Body of a single-use culture flask, 1,000,000 a year. It holds 55 mL over a clear, flat floor of at least 160 cm², within 4 mm of the microscope stage.

Datum: rear edge x = 0, bench z = 0. The lid lands at z = 37.7. It is 190 x 123, with 133 sides and a 51 front; its tongue (0.7 wide, 0.9 deep, plus a 0.5 ridge) runs 1.35 inside the edge. The cap's axis leaves x = 190, z = 21, rising 12°. Along it: two-start 34 x 3 thread from 8.5 to 16.5, stop ring at 17.5, and a 28.7 lip 2.5 inside the mouth, wanting 0.12 squeeze a side. The flask below has a rim 1.2 high, its inner face 2 inside the edge, and a stop at x = 173.

It stands on its rear to read 50 to 400 mL, passes a 16 mm pipette and pours out by 45°. Mould slides move only squarely.

Cells are viewed through the floor, so I injection mould clear polystyrene in polished steel, open at the top for the core. The floor and most of the walls are 1.5 mm thick. A 1.8 mm foot lifts the floor, puts the cells at 3.3 mm and drops inside the rim below.

The lid's tongue enters a groove 1.2 wide and 1 deep in a 3 mm flange; its ridge melts there.

The bore pin can only draw level. A mouth of 29.6 mm, tapering 12.6° a side, seats the lip and leaves 0.6° of draft on its lower side. The level bore floor leaves a wedge of about 4.4 mm at the neck's root, which may sink. A 27° ramp, hollow underneath, climbs to the bore so that the flask empties.

Drafted walls would make the flask lean over 3° on end; two rear ribs cut that to 0.6°. Marks every 25 mL are raised 0.3 mm and run along the pull, so they release with the wall.

The model, in CadQuery:

```python
"""Base. The neck points to -x, so the brief's x = 190 is x = -190 here."""

from math import atan2, cos, radians, sin, sqrt, tan
import cadquery as cq

LENGTH, WIDTH = 190, 123
SIDE_LENGTH, FRONT_WIDTH = 133, 51
FRONT_R, SHOULDER_R, REAR_R, LEAST_R = 1.5, 5, 6, 1
SEAM_Z = 37.7
SHOULDER_ANGLE = atan2((WIDTH - FRONT_WIDTH) / 2, LENGTH - SIDE_LENGTH)
WALL, COVE_R, NOTCH_R = 1.5, 0.8, 0.4
DRAFT, SHOULDER_DRAFT, RIB_DRAFT = 1.5, 8, 0.6
OVERHANG, FLANGE_H, EDGE_R = 1.2, 3, 0.5
RAMP_X, APRON_ANGLE = -173, 13  # where the floor ends, and how the walls' lower edge rises from there
RAMP_ANGLE, APRON_W = 27, 1  # between the walls the ramp climbs to the bore's level floor, so that all pours out
FOOT_H, FOOT_W, FOOT_INSET = 1.8, 1, 0.6
AIR_GAP_X, AIR_GAP_L = -151, 19
STAND_Y, STAND_W, STAND_L = 49, 2, 32.3
PAD_W, PAD_DEPTH = 49, 9
PAD_BEVEL, PAD_BEVEL_DRAFT = 0.3, 2  # the mould parts along these bevels, which lean its step by over 3 degrees
MARKS_ML, LONG_MARK_ML = range(50, 401, 25), 50
MARK_W, MARK_H, MARK_SHORT, MARK_LONG = 1.2, 0.3, 9, 13
SEAM_INSET, GROOVE_W, GROOVE_DEPTH = 1.35, 1.2, 1
NECK_Z, NECK_TILT, NECK_D, ROOT_R = 21, 12, 29, 1
CAP_START = 7  # where the shut cap begins
NECK_L, MOUTH_D = 17.5, 29.6  # short and wide, so that the bore's pin draws level over the mouth's lower edge
NECK_ROOT, TIP_D, MOUTH_R = 7, 32, 0.3
TAPER_L, TAPER_ANGLE = 7, NECK_TILT + RIB_DRAFT  # the conical seat for the cap's lip
THREAD_D = 34
THREAD_START = 8.5
THREAD_L = 8
THREAD_END = THREAD_START + THREAD_L
SEAM = (0, 0, SEAM_Z)
UNDER_FLANGE = (0, 0, SEAM_Z - FLANGE_H)
NECK = cq.Plane((-LENGTH, 0, NECK_Z), xDir=(0, -1, 0), normal=(-cos(radians(NECK_TILT)), 0, sin(radians(NECK_TILT))))
NECK_SECTION = cq.Plane(NECK.origin, xDir=NECK.xDir, normal=-NECK.yDir)  # x is the radius, y runs along the axis


def slope(angle):
    return tan(radians(angle))


def corners(inset, floor=False, drop=0):
    """The six corners of the outline, drop below the seam or at the floor's underside, moved in by inset."""
    if floor:
        drop = SEAM_Z - FOOT_H
    side, shoulder = inset + drop * slope(DRAFT), inset + drop * slope(SHOULDER_DRAFT)
    half = WIDTH / 2 - side
    knee = (shoulder / cos(SHOULDER_ANGLE) - side) / tan(SHOULDER_ANGLE) - SIDE_LENGTH
    nose = inset + RAMP_X - OVERHANG if floor else side - LENGTH
    far = [(-side, half), (knee, half), (nose, half - (knee - nose) * tan(SHOULDER_ANGLE))]
    return far + [(x, -y) for x, y in reversed(far)]


def corner_radii(inset):
    """The selector of each pair of corners, with its radius; the shoulders come first."""
    pairs = (("not (<X or >X)", SHOULDER_R), (">X", REAR_R), ("<X", FRONT_R))
    return [(pair, max(r - inset, LEAST_R)) for pair, r in pairs]


def polygon(points):
    return cq.Wire.makePolygon([cq.Vector(*point) for point in points], close=True)


def outline(inset=0, floor=False, grow=0):
    """The rounded outline, moved in by inset and then offset outward by grow."""
    plan = cq.Sketch().face(polygon(corners(inset - grow, floor)))
    for pair, radius in corner_radii(inset):
        plan = plan.reset().vertices(pair).fillet(radius + grow)
    return plan.reset()


def band(inset, width, z, depth, floor=False):
    """A strip of even width that runs all round, its middle inset from the outline. It reaches depth below z."""
    plane = cq.Workplane("XY", origin=(0, 0, z))
    inside = plane.placeSketch(outline(inset, floor, -width / 2)).extrude(-depth, combine=False, taper=-DRAFT)
    return plane.placeSketch(outline(inset, floor, width / 2)).extrude(-depth, combine=False, taper=DRAFT).cut(inside)


def frustum(upper, lower, z):
    """The body with plane sides between a polygon at the seam and its drafted counterpart at z."""
    top = [(x, y, SEAM_Z) for x, y in upper]
    bottom = [(x, y, z) for x, y in lower]
    sides = [(top[i - 1], top[i], bottom[i], bottom[i - 1]) for i in range(len(top))]
    faces = [cq.Face.makeFromWires(polygon(points)) for points in (top, bottom, *sides)]
    return cq.Workplane(obj=cq.Solid.makeSolid(cq.Shell.makeShell(faces)))


def above_ramp(angle, depth=0):
    """All the space that lies more than depth above the ramp's plane."""
    a = radians(angle)
    plane = cq.Plane((RAMP_X, 0, FOOT_H), xDir=(cos(a), 0, -sin(a)), normal=(sin(a), 0, cos(a)))
    return cq.Workplane(plane).workplane(offset=depth).box(3 * LENGTH, 2 * WIDTH, LENGTH, centered=(True, True, False))


def tub(depth, ramp_angle, edge_radius):
    """What the floor, ramp and walls enclose, depth below their outer faces."""
    inset, floor_z = OVERHANG + depth, FOOT_H + depth
    body = frustum(corners(inset), corners(inset, drop=SEAM_Z - floor_z), floor_z)
    for pair, radius in corner_radii(inset):
        uprights = body.edges().filter(lambda e: abs(e.tangentAt().z) > 0.5)
        body = uprights.edges(pair).fillet(radius)
    body = body.intersect(above_ramp(ramp_angle, depth))
    return body.faces().filter(lambda f: f.normalAt().z < -0.8).edges().fillet(edge_radius)


def room():
    return tub(WALL, RAMP_ANGLE, COVE_R)


def recess():
    """Under the ramp, which it keeps one wall thick; the shoulders and the front wall stand round it as an apron"""
    nose_x, nose_y = corners(OVERHANG + APRON_W, floor=True)[2]
    front_x = OVERHANG + (SEAM_Z - FOOT_H) * slope(DRAFT) + APRON_W - LENGTH
    far = [(x, nose_y + (x - nose_x) * tan(SHOULDER_ANGLE)) for x in (RAMP_X + EDGE_R, front_x)]
    plan = cq.Sketch().face(polygon(far + [(x, -y) for x, y in reversed(far)]))
    plan = plan.reset().vertices("<X").fillet(LEAST_R).reset()
    pocket = cq.Workplane("XY").placeSketch(plan).extrude(NECK_Z, taper=DRAFT).cut(above_ramp(RAMP_ANGLE))
    return pocket.faces().filter(lambda f: f.normalAt().z > 0.8).edges().fillet(NOTCH_R)


def taper_r(depth):
    """The radius of the neck's conical seat, depth below its rim."""
    return MOUTH_D / 2 - depth * slope(TAPER_ANGLE)


def bore():
    """The neck's passage: a round conical seat, then a slight draft. Its roof follows the neck; its floor runs
    level from the seat to the top of the ramp, as the pin draws"""
    run, throat = NECK_L - TAPER_L + NECK_ROOT, NECK.origin + NECK.zDir * (NECK_L - TAPER_L)
    core = (
        cq.Workplane(NECK_SECTION)
        .polyline([(0, -NECK_ROOT), (taper_r(TAPER_L) - run * slope(RIB_DRAFT), -NECK_ROOT),
                   (taper_r(TAPER_L), NECK_L - TAPER_L), (0, NECK_L - TAPER_L)])
        .close()
        .revolve(360, (0, 0, 0), (0, 1, 0))
    )
    circles = [
        cq.Workplane(cq.Plane(throat + cq.Vector(x, 0, 0), xDir=NECK.xDir, normal=NECK.zDir))
        .circle(taper_r(TAPER_L) - x * slope(RIB_DRAFT))
        .val()
        for x in (0, run)
    ]
    level = cq.Workplane(obj=cq.Solid.makeLoft(circles))
    seat = cq.Workplane(obj=cq.Solid.makeCone(taper_r(TAPER_L), MOUTH_D / 2, TAPER_L, throat, NECK.zDir))
    return core.intersect(level).union(seat)


def groove():
    """The weld groove: centres the top plate and traps the flash"""
    return band(SEAM_INSET, GROOVE_W, SEAM_Z, GROOVE_DEPTH)


def pad_section(drop):
    """The pad's six corners, drop below the seam."""
    front = -LENGTH - drop * slope(RIB_DRAFT)
    side = PAD_W / 2 - drop * slope(RIB_DRAFT)
    bevel = LENGTH + PAD_W / 2 - PAD_BEVEL - sqrt(2) * drop * slope(PAD_BEVEL_DRAFT)  # y - x along the bevel
    far = [(PAD_DEPTH - LENGTH, side), (side - bevel, side), (front, front + bevel)]
    return far + [(x, -y) for x, y in reversed(far)]


def pad():
    """The front wall stands flush with the flange down to the neck's middle, so that the neck's upper half draws upward."""
    return frustum(pad_section(0), pad_section(SEAM_Z - NECK_Z), NECK_Z)


def mark_x(ml):
    """Where the level stands with that volume in the upright flask."""
    height = SEAM_Z - FOOT_H - WALL
    inset = OVERHANG + WALL + height / 2 * slope(DRAFT)
    return -inset - 1000 * ml / (height * (WIDTH - 2 * inset))


base = tub(0, APRON_ANGLE, EDGE_R).union(pad())

# Weld flange
flange = cq.Workplane("XY", origin=SEAM).placeSketch(outline()).extrude(-FLANGE_H, taper=RIB_DRAFT)
base = base.union(flange)

# Foot rib: keeps the floor off the bench and nests in the flask below; air passes through its gaps
air_gap = (
    cq.Workplane("XY", origin=(AIR_GAP_X, 0, FOOT_H))
    .rect(AIR_GAP_L, WIDTH)
    .extrude(-FOOT_H, taper=-DRAFT)
)
foot = band(OVERHANG + FOOT_INSET + FOOT_W / 2, FOOT_W, FOOT_H, FOOT_H, floor=True).cut(air_gap)
base = base.union(foot)

# Two ribs on which the flask stands upright
stand_x = -FLANGE_H * slope(RIB_DRAFT) - (OVERHANG + WALL) / 2
stands = (
    cq.Workplane("XY", origin=UNDER_FLANGE)
    .pushPoints([(stand_x, y) for y in (STAND_Y, -STAND_Y)])
    .rect(OVERHANG + WALL, STAND_W)
    .extrude(-STAND_L, taper=RIB_DRAFT)
)
base = base.union(stands)

# Volume marks, engraved in the mould's steel and so raised: they run down from the flange and draw with the wall
mark_y = WALL / 2 - (WIDTH / 2 - OVERHANG - FLANGE_H * slope(DRAFT) + MARK_H)
for ml in MARKS_ML:
    mark = (
        cq.Workplane("XY", origin=UNDER_FLANGE)
        .center(mark_x(ml), mark_y)
        .rect(MARK_W, WALL)
        .extrude(-(MARK_SHORT if ml % LONG_MARK_ML else MARK_LONG), taper=DRAFT)
    )
    base = base.union(mark)

# Neck, which widens to its thread inside the cap
neck = (
    cq.Workplane(NECK_SECTION)
    .polyline([(0, -NECK_ROOT), (NECK_D / 2, -NECK_ROOT), (NECK_D / 2, CAP_START), (THREAD_D / 2, THREAD_START),
               (THREAD_D / 2, THREAD_END), (TIP_D / 2, NECK_L), (0, NECK_L)])
    .close()
    .revolve(360, (0, 0, 0), (0, 1, 0))
)
root = cq.selectors.BoxSelector(
    (-LENGTH - OVERHANG, -NECK_D / 2 - ROOT_R, 0),
    (-LENGTH + 2 * OVERHANG, NECK_D / 2 + ROOT_R, SEAM_Z),
    boundingbox=True,
)
base = base.union(neck).edges(root).filter(lambda e: e.Length() > 2 * OVERHANG).fillet(ROOT_R)

base = base.cut(room()).cut(recess()).cut(bore()).cut(groove())

# Lead-in at the mouth
base = base.edges("%CIRCLE").filter(lambda e: abs(e.radius() - MOUTH_D / 2) < 1e-3).fillet(MOUTH_R)

result = base
```
